- Keeps spilled liquid and fingers out of the drive under a rocking platform.
- Datum: centre of the fixed deck's top face. The platform's underside is 75 mm above it when level.
- The platform rocks 15° each way (17° at the stops) about a level axis 30 mm above the deck, up to 70 times a minute, for nights on end.
- Each end is clamped by a steel ring, 171 mm bore, 211 mm outside, 2 mm thick. The clamped gap is 1.5 mm.
- Fasteners at radius 95 mm: eight 6 mm sleeves below, the first at 22.5°; six M4 screws above, the first at 90°.
- The upper ring should stay with the bellows on the bench until it is screwed up.
- The drive inside reaches a radius of 74 mm.
- 70% ethanol, 5 to 40 °C. Annual quantity 1,500.

At 15° one side closes to about 52 mm while the other opens to 95 mm. Six folds at 10.5 mm pitch share this, about 3.6 mm each. The wall is 1.5 mm of chloroprene, which flexes easily and stands wiping with ethanol; its flex life is still to be tested.

The folds run from 165 mm inside to 195 mm outside, clear of the drive by 8 mm when level and a little less when tilted. A split mould forms the outside and a core the inside. To come off the core, the rubber stretches from 82.5 to 96 mm radius, about 16%.

Each flange has round beads 2 mm thick at radii 87 and 103.5 mm, one on each side of the screw holes. Clamping to 1.5 mm squeezes them by a quarter, so liquid passes neither the edge nor the holes. A small lip on the upper neck reaches 2 mm under the ring and keeps it in place on the bench.

The part in CadQuery (millimetres):

```python
"""Bellows."""

from math import asin, hypot, sin, tan
import cadquery as cq

DECK_Z = 106
DECK_HOLE = 6.6
TRAY_Z = 187
FOLDS, FIRST_FOLD, FOLD_PITCH, CREST_R, ROOT_R, FOLD_BEND, SKIN = 6, 9.5, 10.5, 97.5, 83.25, 1.2, 1.5
BEADS, BEAD_D = (87, 103.5), 2  # a sealing bead on each side of the flange's holes, squeezed a quarter
FLASH_ARC, FLASH_H = 0.3, 0.25
RING_BORE = 171
RING_T = 2
RING_SCREW_R = 95
RING_STUDS = 8
RING_SCREWS = 6
RING_LIP = 2  # a lip on the bellows' neck holds the upper ring against its flange
CARRIER_T = 6
CARRIER_Z = TRAY_Z - CARRIER_T
M4 = 4.5


def bellows_line():
    """The middle of the bellows' wall, from the lower flange to the upper; z = 0 is the deck."""
    height, flange_r = CARRIER_Z - DECK_Z, BEADS[-1]
    crest, root = CREST_R - SKIN / 2 - FOLD_BEND, ROOT_R + FOLD_BEND
    span = hypot(crest - root, FOLD_PITCH / 2)
    flank = asin(FOLD_PITCH / 2 / span) - asin(2 * FOLD_BEND / span)
    tip, neck_r = FOLD_BEND / sin(flank), RING_BORE / 2 - SKIN
    drop = (crest + tip - neck_r) * tan(flank)
    folds = [(root - tip if k % 2 else crest + tip, FIRST_FOLD + k * FOLD_PITCH / 2) for k in range(2 * FOLDS - 1)]
    return [(flange_r, SKIN / 2), (neck_r, SKIN / 2), (neck_r, FIRST_FOLD - drop), *folds, (neck_r, folds[-1][1] + drop), (neck_r, height - SKIN / 2), (flange_r, height - SKIN / 2)]


def bellows_section():
    """The wall, with its sealing beads and the lip for the upper ring."""
    wall = cq.Wire.makePolygon(bellows_line()).fillet(FOLD_BEND).offset2D(SKIN / 2)[0]
    return (
        cq.Sketch()
        .face(wall)
        .push([(r, z) for r in BEADS for z in (SKIN / 2, CARRIER_Z - DECK_Z - SKIN / 2)])
        .circle(BEAD_D / 2)
        .reset()
        .push([(RING_BORE / 2, CARRIER_Z - DECK_Z - RING_T - 1.5 * SKIN)])
        .slot(2 * RING_LIP - SKIN, SKIN)
        .reset()
        .clean()
    )


def flash_section():
    """The flash that stands on the outside of the folds at the mould's seam, rooted in the middle of the wall."""
    folds = cq.Wire.makePolygon(bellows_line()[2:-2]).fillet(FOLD_BEND).offset2D(SKIN / 2 + FLASH_H)[0]
    outside = cq.Wire.makePolygon(bellows_line(), close=True).fillet(FOLD_BEND)
    return cq.Sketch().face(folds).face(outside, mode="i")


def make_bellows():
    axis = (0, 0, 0), (0, 1, 0)
    bellows = cq.Workplane("XZ").placeSketch(bellows_section()).revolve(360, *axis).rotate((0, 0, 0), (0, 0, 1), 90)
    flash = cq.Workplane("XZ").placeSketch(flash_section()).revolve(FLASH_ARC, *axis)
    for seam in (90, 270):
        bellows = bellows.union(flash.rotate((0, 0, 0), (0, 0, 1), seam - FLASH_ARC / 2))
    stud_holes = (
        cq.Workplane("XY")
        .polarArray(RING_SCREW_R, 180 / RING_STUDS, 360, RING_STUDS)
        .circle(DECK_HOLE / 2)
        .extrude(SKIN + 0.5)
    )
    ring_holes = (
        cq.Workplane("XY", origin=(0, 0, CARRIER_Z - DECK_Z))
        .polarArray(RING_SCREW_R, 90, 360, RING_SCREWS)
        .circle(M4 / 2)
        .extrude(-(SKIN + 0.5))
    )
    return bellows.cut(stud_holes).cut(ring_holes)


result = make_bellows()
```
